In a small wafer prober, one plate joins a vertical lift guide to the guide of a loading drawer. A crank raises and lowers it.

Positions are x to the right of the chuck's axis and z above the drawer rail's centreline, in mm.

- Lift carriage, in front: four M3 threads, 3 deep, at x 5.5 and 20.5, z -3 and 13.
- Drawer carriage, behind: the same threads at x -53 and -37, z ±7.5. The two mounting faces are 10 apart.
- Crank pin: 3 across, reaching 4 behind the lift carriage's face. It circles x -10, z 0 at a radius of 3, from the top through 100° to the left, and carries the plate.
- The drawer's arm stops at x -70. An 8 mm magnet in it, at z 3, must hold the drawer there.
- A 3 mm pin on the drawer passes along z 0, 1 behind the drawer carriage's face.
- The drawer weighs about 0.4 kg and is pushed with up to 25 N.
- 40 a year.

The magnet settles the material: it needs steel to pull on, so the plate is C45, milled and blackened. Its left end is the drawer's stop and the magnet's keeper in one.

The plate is 96 x 30 mm, and its 10 mm thickness fills the space between the carriages. Each set of screws enters from the opposite face. Counterbores 4.5 mm deep leave 5.5 mm under the heads, so an M3 x 8 screw takes 2.5 mm of the 3 mm thread. On the rear face the heads must be sunk anyway, because the drawer's pin passes 1 mm away and would strike them.

The crank pin works in a level slot 3.06 mm high and 5 mm deep. The upper flank rests on the pin, so weight takes up the 0.06 mm of play. The pin moves 3 mm sideways, and the slot gives it 1.5 mm to spare at each end.

CAD program (CadQuery, mm):

```python
"""Lift plate. Joins the lift's carriage, on its front, to the drawer's, on its back; its left end is the drawer's stop.

Drawn lying on its back: x is from the chuck's axis, y is the height above the drawer rail's centreline (the brief's z), and z runs forward from the rear face.
"""

import cadquery as cq

MINI_HOLES = [(x, y) for x in (-8, 8) for y in (-7.5, 7.5)]
UPRIGHT_TOP = 123
LIFT_X = 13
LIFT_RAIL = 50
LIFT_Z, LIFT_T, LIFT_ENDS, LIFT_FLOOR, YOKE_DEEP = 93, 10, (-70, 26), 5.5, 5
LIFT_MIDDLE = UPRIGHT_TOP - LIFT_RAIL / 2
CRANK_X = -10
CRANK_E = 3
LOAD_X = -45

LIFT_SCREWS = [(LIFT_X + y, LIFT_MIDDLE - LIFT_Z + x) for x, y in MINI_HOLES]
LOAD_SCREWS = [(LOAD_X + x, y) for x, y in MINI_HOLES]

bottom = cq.Workplane("XY")
top = cq.Workplane("XY", origin=(0, 0, LIFT_T))

plate = (
    cq.Workplane("XY", origin=(LIFT_ENDS[0], -12, 0))
    .box(LIFT_ENDS[1] - LIFT_ENDS[0], 18 + 12, LIFT_T, centered=False)
    .edges("|Z")
    .fillet(2)
    .copyWorkplane(bottom)
    .pushPoints(LIFT_SCREWS)
    .circle(3.4 / 2)
    .cutThruAll()
    .pushPoints(LIFT_SCREWS)
    .circle(6 / 2)
    .cutBlind(LIFT_T - LIFT_FLOOR)
    .copyWorkplane(top)
    .pushPoints(LOAD_SCREWS)
    .cboreHole(3.4, 6, LIFT_T - LIFT_FLOOR)
    .pushPoints([(CRANK_X - CRANK_E / 2, CRANK_E - 0.03)])
    .slot2D(CRANK_E + 3 + 3.06, 3.06)  # its upper flank rides on the crank pin
    .cutBlind(-YOKE_DEEP)
)

result = plate
```
